A valve actuator changes from motor to hand drive when this upright shaft is lifted 4.4 mm, carrying its gear wheel with it. Heights are from the top of the lower bush's flange.

- Lower bush: 6 mm bore, from -4 to 0. An O-ring for a 6 mm shaft sits at -4.9.
- Upper bush: 5 mm bore, from 28.5 to 33.5.
- The wheel stands at 12.5 and is 10.4 long. A tolerance ring, 5 mm inside and 10 long, joins it to the shaft and slips at 1.1 N m.
- A lever's 30° ramp slides under the tip, which rests at -14.4, outside the housing.
- A 2 x 8 mm cross pin at 35.7 rises into slots in the hand shaft, whose 5.1 mm bore starts at 39.3.
- A return spring, 3.3 mm inside, bears at 44.5 and pushes down with 12 to 24 N. It must stay on the shaft during assembly.
- Condensing air; 5,000 a year.

The shaft must slide, turn and carry 1.1 N m, with one end out in damp air. I turn it from 420 stainless.

An 8 mm body between the bushes gives both shoulders. The lower one rests on the bush flange and sets the down position; the upper one carries the wheel. Above it the shaft is 5 mm and then 4.92 mm, so ring, wheel and upper bush all pass over from the top. The cross pin is wider than that bush, so its 2 mm hole lies above it and the pin goes in once the bush is on.

A clip in a 4 mm groove holds the wheel down. Hand torque passes through that groove: 16 x 1,100 / (π x 4³) = 88 MPa, which is low for this steel.

The lower end is rounded at 2.5 mm so that it climbs the ramp instead of catching. At the top, a 3.39 mm peg grips the 3.3 mm spring, so the spring can't fall off while the cover goes on.

CAD program (build123d, mm):

```python
"""Clutch shaft. Down, its wheel meshes with the motor; lifted by the lever, its cross pin enters the hand shaft. Its peg grips the spring.
Heights here are from the actuator's mounting face, which puts the top of the lower bush's flange at z = 19.5."""

from math import radians, tan
from build123d import *

PLAY = 0.04
LEVER_Z = 9.5
SHAFT_EDGE = 0.3
PINION_Z = (19.5, 25.6)
CLUTCH_Z = (32, 40.2, 42.4)
MOTOR_PINION_Z = (35, 39.7, 42.4)
CLUTCH_D = 6
CLUTCH_BODY = 8
CLUTCH_END_D = 5
CLUTCH_GROOVE = 4
CLUTCH_TOP = 64
TIP_R = 2.5
SPRING_PEG = (3.39, 2.5)
E_SLOT = 0.75
DOG_D = 2
DOG_Z = 55.2
DOG_BITE = 1.8
NEUTRAL = 0.4
LIFT = MOTOR_PINION_Z[2] - CLUTCH_Z[1] + NEUTRAL + DOG_BITE
CUT = Mode.SUBTRACT


def rounds(d, z0, z1, at=((0, 0),), taper=0, mode=Mode.ADD, plane=Plane.XY):
    """Round bosses or holes, d across at z0, that run to z1 and narrow by the taper."""
    h = abs(z1 - z0)
    base = Plane((0, 0, z0), x_dir=(1, 0, 0), z_dir=(0, 0, z1 - z0))
    one = Solid.make_cone(d / 2, d / 2 - h * tan(radians(taper)), h, base) if taper else Solid.make_cylinder(d / 2, h, base)
    add([plane * Pos(*p) * one for p in at], mode=mode)


def groove(d, z, width):
    add(Pos(0, 0, z) * ring(d, d + 6, width), mode=CUT)


def level(shape, value, axis=Axis.Z):
    """The edges that lie in one plane across the axis."""
    return [e for e in shape.edges() if all(abs((e @ t).dot(axis.direction) - value) < 1e-3 for t in (0, 0.3, 0.5))]


def steps(low, *rises):
    """A stepped shaft as (diameter, from, to), from its lower end and the diameter and top of each step."""
    return [(d, z0, z1) for z0, (d, z1) in zip([low, *[z for _, z in rises]], rises)]


CLUTCH_SHAFT = steps(LEVER_Z - LIFT, (CLUTCH_D - PLAY, PINION_Z[0]), (CLUTCH_BODY, CLUTCH_Z[0]), (CLUTCH_END_D, CLUTCH_Z[2]),
                     (CLUTCH_END_D - 2 * PLAY, CLUTCH_TOP), (SPRING_PEG[0], CLUTCH_TOP + SPRING_PEG[1]))


def ring(bore, outside, length):
    with BuildPart() as p:
        rounds(outside, 0, length)
        if bore:
            rounds(bore, 0, length, mode=CUT)
    return p.part


with BuildPart() as p:
    for size in CLUTCH_SHAFT:
        rounds(*size)
    fillet(level(p, LEVER_Z - LIFT), TIP_R)
    chamfer(level(p, CLUTCH_SHAFT[-1][2]), SHAFT_EDGE)
    groove(CLUTCH_GROOVE, CLUTCH_Z[2], E_SLOT)  # DIN 6799
    rounds(DOG_D, -5, 5, [(0, DOG_Z)], mode=CUT, plane=Plane.YZ)

result = p.part
```
